Four small gear motors in a case on a robot's shoulder wind the tendons of one hand. The lid closes the case and steadies the free ends of the spools. Two a year.

- Case: an open face, 88 mm wide and 86 mm high, with 6 mm corner radii. Screw bosses for 2.9 mm tapping screws are 37 mm either side of the middle, 7 and 81 mm from one edge.
- Spools: four, 62 mm from the same edge, 16 and 32 mm either side of the middle. Each ends in a 4 mm stub that stands 1.7 mm out of the case.
- Each tendon pulls 54 N, 104 N at peak, 9 mm from the motor's face. The stub's middle is about 14 mm from it.
- The spools turn slowly, a few turns at a time.
- The lid comes off whenever a tendon is changed.

Without a second support, the tendon would bend the motor's thin shaft. The lid takes its share: 54 × 9 / 14 = 35 N on each stub, 67 N at peak. On 4 × 1.7 mm that is 5 to 10 MPa, which plain nylon bears at this slow, short movement. So the stubs run directly in the lid and no bushes are needed.

It is a flat PA12 plate, 3 mm thick. The four bearing holes are 4.3 mm wide and 2 mm deep. They are blind, so 1 mm of wall keeps dust out, and the stubs have 0.3 mm of end play. Printing places these holes and the screw holes in one step.

The holes leave the stubs 0.15 mm of play all round, and the pull bends the 3 mm steel shaft less than 0.1 mm there, even at peak. So a lid with its holes in line with the spools, merely screwed on, may carry nothing, and leave the whole pull to the shaft. The tendons all pull toward the edge furthest from the one that the spools are measured from. The holes therefore stand 0.15 mm the other way, 61.85 mm from the edge that the spools are measured from, and their walls touch the stubs when the lid sits true.

The screws have 0.25 mm of room all round in their holes, so the lid is still set by hand each time it goes on. With the tendons slack, so that the shafts are still straight, it is pushed against the direction of the pull until the stubs bear, and held there while its screws are tightened. Holes in line with the spools would use 0.15 mm of this room, and the motors, which have 0.1 mm in their own screws, could use the rest.

The motors' 0.1 mm also lets one stub bear before the others. So at the first fitting, and after a motor is changed, the stubs are inked, and the holes that mark first are scraped until all four mark.

Only the screws' grip then holds the lid, against 4 × 67 = 268 N at peak. With a friction of 0.25 between the nylon faces, each screw must press with about 270 N. A fresh one should, but nylon creeps under it, and if the lid slips, the shafts bear the whole pull. So after the first day's use the tendons are slackened, and the lid is set and its screws tightened once more.

The outline follows the case, with a 1.5 mm chamfer round the outer face. Four 3.4 mm holes take the screws. With these out, the lid lifts straight off the stubs and the tendons lie open.

The model, in OpenSCAD:

```openscad
// Finger drive lid.

$fn = 96;

eps = 0.01;

CLEAR_3 = 3.4;  // clearance hole for M3

function span(width, middle = 0) = [middle - width / 2, middle + width / 2];

// Holes along +x from the plane at x, at [y, z] points
module holes(d, x, points, depth) {
    for (p = points)
        translate([x, p[0], p[1]])
            rotate([0, 90, 0])
                translate([0, 0, -eps])
                    cylinder(d = d, h = depth + eps);
}

PALM_X = [-25, 25];
PALM_W = 88;
PALM_L = 86;
PALM_COVER = 3;
PALM_SCREWS = [for (y = span(74), z = [-7, -81]) [y, z]];
CORNER_R = 6;
CHAMFER = 1.5;
SPOOL_STUB = 4;
SPOOL_PLAY = 0.15;  // all round a stub; the holes stand so far against the tendons' pull, which is toward -z
STUB_DEPTH = 2;
MOTOR_YZ = [[32, -62], [16, -62], [-16, -62], [-32, -62]];  // index, middle, ring and little finger

// A plate with rounded corners and a chamfer round its outer face
module plate() {
    hull()
        for (y = span(PALM_W - 2 * CORNER_R), z = [-CORNER_R, CORNER_R - PALM_L])
            translate([PALM_X[1], y, z])
                rotate([0, 90, 0]) {
                    cylinder(r = CORNER_R, h = PALM_COVER - CHAMFER);
                    cylinder(r = CORNER_R - CHAMFER, h = PALM_COVER);
                }
}

// Its inner face carries the free ends of the motors' spools.
module case_cover() {
    difference() {
        plate();
        holes(CLEAR_3, PALM_X[1], PALM_SCREWS, PALM_COVER + eps);
        holes(SPOOL_STUB + 2 * SPOOL_PLAY, PALM_X[1],
              [for (m = MOTOR_YZ) [m[0], m[1] + SPOOL_PLAY]], STUB_DEPTH);
    }
}

case_cover();
```
